- Inner structure of a fin that is screwed to the tip of an unmanned aeroplane's tailplane. Two 1 mm skins, joined at the fin's middle plane, are bonded over it.
- Datum: x aft from the tailplane's spar, height from the tailplane's middle plane, in mm.
- At height −94 the fin's leading edge is at x −62, its chord 182 and its thickness 18. At height 201 they are −14, 128 and 13. The section is a symmetrical aerofoil.
- Two M3 screws pass through the whole fin at height 0, x −20 and 19, and pull it against the tailplane.
- Side load in flight: about 27 N, centred 53 above the screws. A hard landing adds 42 g downward.
- 240 a year.

The skins alone would be crushed by the screws and would flatten under side load. The core needs the aerofoil's full depth at every place, and sintered PA12 gives that curved shape without tools.

At the screws a solid pad of 57 × 24 mm fills the fin from skin to skin, so tightening squeezes the pad and not a hollow shell. Its two holes are 3.4 mm.

From there a 5 mm spar runs up and down the fin. Five ribs, 2.5 mm thick and 55 to 60 mm apart, hold the skins to shape. They stop at x 88, where only some 4 mm of depth is left inside.

A strip some 7 mm wide follows the leading edge and backs the seam of the skins. The core is symmetrical about its middle plane, so the same piece fits left and right.

The model, in CadQuery:

```python
"""Fin core. A pad for the screws, a spar, ribs, and a strip that backs the leading edge's seam.

The fin is drawn lying flat: y is the height, and z = 0 is the fin's middle plane.
"""

import math
import cadquery as cq

GLUE = 0.15  # bond line
CLEAR = {3: 3.4, 4: 4.5, 5: 5.5, 6: 6.6}  # clearance holes of metric screws
FIN_RIBS = (-60, 0, 60, 120, 175)
FIN_RIB_T = 2.5
NOSE_STRIP = 8
FIN_FOOT = (-94, -62, 182, 9)
FIN_HEAD = (201, -14, 128, 6.5)
FIN_WALL = 1
FIN_SCREWS = (-20, 19)


def between(a, b, value):
    """The row on the straight line through two rows whose first entry is value."""
    return [p + (q - p) * (value - a[0]) / (b[0] - a[0]) for p, q in zip(a, b)]


FOIL_STEPS = 18
NACA = ((1, 2.969), (2, -1.26), (4, -3.516), (6, 2.843), (8, -1.036))  # power of the root of the chord, and its factor


def foil(lead, chord, height, to, inset=0):
    """One side of a four-digit NACA section from the leading edge to x = to, inset under the skin."""

    def point(t):
        z, rise = (height * sum(c * t**n for n, c in NACA), height * sum(n * c * t ** (n - 1) for n, c in NACA))
        slope = math.atan2(rise, chord * 2 * t)
        return lead + chord * t**2 + inset * math.sin(slope), z - inset * math.cos(slope)

    last = math.sqrt((to - lead) / chord)
    for _ in range(4):
        last = math.sqrt(last**2 + (to - point(last)[0]) / chord)
    return [point(last * k / FOIL_STEPS) for k in range(FOIL_STEPS + 1)]


SKIRT = 8  # the room inside a skin reaches this far below the chord


def half_section(y, points):
    """One side of a section across the span at y, closed below the chord."""
    return (
        cq.Workplane("XZ", origin=(0, y, 0))
        .spline(points, parameters=list(range(len(points))))
        .lineTo(points[-1][0], -SKIRT)
        .lineTo(points[0][0], -SKIRT)
        .close()
        .val()
    )


def fin_half(inset):
    ends = ((0, 0.45, 4), (2.5, 0.8, 1.2), (7, 1, 0))  # from the end: distance, share of the thickness, set-back of the edges
    sections = []
    for y0, inward, steps in ((FIN_FOOT[0], 1, ends), (FIN_HEAD[0], -1, ends[::-1])):
        for distance, share, back in steps:
            y, lead, chord, height = between(FIN_FOOT, FIN_HEAD, y0 + inward * (distance + 0.7 * inset * (1 - distance / 7)))
            nose, tail, height = lead + back + inset, lead + chord - back, height * share
            run = tail - nose - inset * chord / (2.42 * height)
            to = tail + 2 * inset
            side = foil(lead, chord, height, to, inset) if share == 1 else foil(nose, run, height - inset, to)
            sections.append(half_section(y, side))
    return cq.Workplane(obj=cq.Solid.makeLoft(sections, True))


def bar(points):
    return cq.Workplane("XY").polyline(points).close().extrude(20)


foot, head = (between(FIN_FOOT, FIN_HEAD, y)[:2] for y in (FIN_FOOT[0] + 14, FIN_HEAD[0] - 14))

pad = (
    cq.Workplane("XY")
    .center(sum(FIN_SCREWS) / 2, 0)
    .rect(FIN_SCREWS[1] - FIN_SCREWS[0] + 18, 24)
    .extrude(20)
    .edges("|Z")
    .fillet(6)
)
spar = bar([(-14, foot[0]), (-9, foot[0]), (27, head[0]), (22, head[0])])
strip = bar([(foot[1], foot[0]), (foot[1] + NOSE_STRIP, foot[0]), (head[1] + NOSE_STRIP, head[0]), (head[1], head[0])])
ribs = cq.Workplane("XY").pushPoints([(88 - 160 / 2, y) for y in FIN_RIBS]).rect(160, FIN_RIB_T).extrude(20)
screws = cq.Workplane("XY").pushPoints([(x, 0) for x in FIN_SCREWS]).circle(CLEAR[3] / 2).extrude(20, both=True)

result = (
    pad.union(spar)
    .union(ribs)
    .union(strip)
    .intersect(fin_half(FIN_WALL + GLUE))
    .mirror("XY", union=True)
    .cut(screws)
)
```
